Rear half of a small tilting camera head on a drone.

- Datum: the tilt axis, which lies in the seam with the front half. x is along the axis, z up, depth measured rearward.
- Front half at the seam: 23.6 wide at z -17, 27.6 at z 13, walls 1.0. Two 3.6 mm bosses stand 1.0 past the seam at (±8, 7.8), piloted for 1.7 × 6 screws with 3.2 mm heads.
- Fixed 5.8 mm trunnions enter both sides on the tilt axis.
- The tilt servo lies inside: x -9 to 7.5, z -12.2 to 4.1, reaching 4.1 behind the seam. It must not shift.
- A 3 mm wide ribbon and three 0.45 mm leads go out to the rear, and must survive 80° of tilt.
- Fixed ribs at x ±9.2 to ±10.4 catch this half just past each end of travel.
- A fixed wall stands 19.7 behind the axis.
- One per drone, 200,000 a year.

Every feature here can open toward the seam or the rear, so the piece is an ABS tub that leaves a simple two-part mould. It is 7.5 mm deep. Its farthest edge swings at 17 mm, clear of the wall at 19.7. The sides are 1.0 mm; the back, which meets the stop ribs, is 1.2.

Half-holes of 6.1 mm in the sides close round the trunnions when the halves meet.

Two upright ribs are cut to the servo's outline, with 0.08 mm of play above and below. They hold it 2.2 mm off the back wall. The ribs alone would let it slide along the axis, so it is glued to them, which also takes up the play.

The screw bosses have a pocket 1 mm deep for the front half's bosses, which lines up the halves without extra pegs. The screw heads sink deep into the back, so the 6 mm screws get nearly their whole length of thread in the front.

Ribbon and leads leave by one slot of 6 × 3.2 mm, only 2 mm above the tilt axis. There they travel about 11 mm, and bend instead of being pulled.

The part in CadQuery (millimetres):

```python
"""Camera back. The origin lies on the tilt axis, and +y points to the rear."""

import math
import cadquery as cq

WALL = 1.2  # back wall and the servo's ribs
THIN = 1.0  # side walls, and the walls and pockets of the screw bosses
DRAFT = 0.6
COVE, ROOT_COVE = 0.5, 0.3  # inside corners of the mouldings: between walls, and at the root of a rib or boss
SHELL_SCREW = {"head": 3.2, "clear": 2, "boss": 3.6}  # thread-forming
CAMERA_BACK = 7.5
CAMERA_MID = [(11.8, -17, 3.6), (13.4, 0), (13.8, 13, 2)]  # x and z at the seam
CAMERA_REAR = [(11, -15.2, 3.2), (12.6, 0), (13, 12.6, 1.6)]
CAMERA_SCREW = (8, 7.8)
SERVO_X = (-9, 7.5)
SERVO_HALF = 4.1
SERVO_LOW = -12.2
TRUNNION_HOLE = 6.1
LEAD_SLOT = (3, 1.6)
LEAD_SLOT_Z = 2


def tan(degrees):
    return math.tan(math.radians(degrees))


def whole(half):
    """An outline from its left half."""
    return [*half, *((-p[0], *p[1:]) for p in reversed(half))]


def corners(points):
    """Each corner of an outline with the ways in and out, and its radius."""
    spots = [cq.Vector(*p[:2]) for p in points]
    for k, p in enumerate(points):
        before, after = spots[k - 1], spots[(k + 1) % len(spots)]
        yield spots[k], (spots[k] - before).normalized(), (after - spots[k]).normalized(), p[2] if len(p) > 2 else 0


def inset(points, by):
    """The outline moved inward; its radii follow."""
    sense = math.copysign(1, sum(a[0] * b[1] - b[0] * a[1] for a, b in zip(points, [*points[1:], points[0]])))
    out = []
    for at, a, b, r in corners(points):
        spot = at + cq.Vector(0, 0, sense).cross(a + b) * (by / (1 + a.dot(b)))
        out.append((spot.x, spot.y, r and max(r - by * math.copysign(1, a.cross(b).z * sense), 0.2)))
    return out


def outline(work, points):
    """Draws an outline with rounded corners on a workplane."""
    for k, (at, a, b, r) in enumerate(corners(points)):
        half = math.acos(max(-1, min(1, a.dot(b)))) / 2
        reach = r * math.tan(half)
        start = at - a * reach
        work = work.lineTo(start.x, start.y) if k else work.moveTo(start.x, start.y)
        if r:
            work = work.threePointArc(at + (b - a).normalized() * (r / math.cos(half) - r), at + b * reach)
    return work.close()


def between(first, second, depth):
    """A loft with straight sides from one outline at the seam to another at this depth."""
    work = outline(cq.Workplane("XZ"), first).workplane(offset=-depth)
    return outline(work, second).loft(ruled=True)


def flared_block(x0, x1, z0, z1, y0, y1):
    """A block with these sides at y0, widening by its draft toward y1."""
    width, height, growth = x1 - x0, z1 - z0, 2 * abs(y1 - y0) * tan(DRAFT)
    return (
        cq.Workplane("XZ", origin=((x0 + x1) / 2, y0, (z0 + z1) / 2))
        .rect(width, height)
        .workplane(offset=y0 - y1)
        .rect(width + growth, height + growth)
        .loft(ruled=True)
    )


def flared_post(at, d, y0, y1):
    """A boss or hole of diameter d at y0, widening by its draft toward y1."""
    high = y1 - y0
    return cq.Solid.makeCone(d / 2, d / 2 + high * tan(DRAFT), high, cq.Vector(at[0], y0, at[1]), cq.Vector(0, 1, 0))


def camera_shell(end, reach, wall):
    """One half of the head, open at the seam."""
    mid, far, depth = whole(CAMERA_MID), whole(end), reach - wall
    there = [tuple(a + (b - a) * depth / reach for a, b in zip(p, q)) for p, q in zip(mid, far)]
    room = between(inset(mid, THIN), inset(there, THIN), depth).faces(">Y").edges().fillet(COVE)
    trunnion_holes = cq.Workplane("YZ").circle(TRUNNION_HOLE / 2).extrude(30, both=True)
    return between(mid, far, reach).faces(">Y").edges().fillet(0.5).cut(room).cut(trunnion_holes)


inside = CAMERA_BACK - WALL
screws = [(side * CAMERA_SCREW[0], CAMERA_SCREW[1]) for side in (1, -1)]


def at_root(edge):
    """Chooses the edges where the saddles and bosses meet the back wall."""
    center = edge.Center()
    if abs(center.y - inside) > 0.01:
        return False
    if edge.geomType() == "CIRCLE" and edge.radius() > SHELL_SCREW["boss"] / 2 + THIN:
        return True
    return abs(abs(center.x) - 3.1 - WALL / 2) < WALL


back = camera_shell(CAMERA_REAR, CAMERA_BACK, WALL)

# the servo's saddles
saddle = flared_block(3.1, 3.1 + WALL, SERVO_LOW - 2.8, SERVO_HALF + 1.2, 0.3, inside + 0.2)
back = back.union(saddle).union(saddle.mirror("YZ"))

for at in screws:
    back = back.union(flared_post(at, SHELL_SCREW["boss"] + 0.1 + 2 * THIN, 0, inside + 0.2))
back = back.edges().filter(at_root).fillet(ROOT_COVE)

servo = flared_block(SERVO_X[0], SERVO_X[1], SERVO_LOW - 0.08, SERVO_HALF + 0.08, SERVO_HALF, 0)
lead_slot = (
    cq.Workplane("XZ", origin=(0, SERVO_HALF, LEAD_SLOT_Z))
    .rect(2 * LEAD_SLOT[0], 2 * LEAD_SLOT[1])
    .extrude(SERVO_HALF - CAMERA_BACK)
    .edges("|Y")
    .fillet(0.8)
)
back = back.cut(servo).cut(lead_slot)

back = back.cut(cq.Workplane("XZ").pushPoints(screws).circle((SHELL_SCREW["boss"] + 0.15) / 2).extrude(-THIN))
back = back.cut(cq.Workplane("XZ").pushPoints(screws).circle(SHELL_SCREW["clear"] / 2).extrude(-inside))
for at in screws:
    back = back.cut(flared_post(at, SHELL_SCREW["head"] + 0.3, 2 * THIN, CAMERA_BACK))

result = back
```
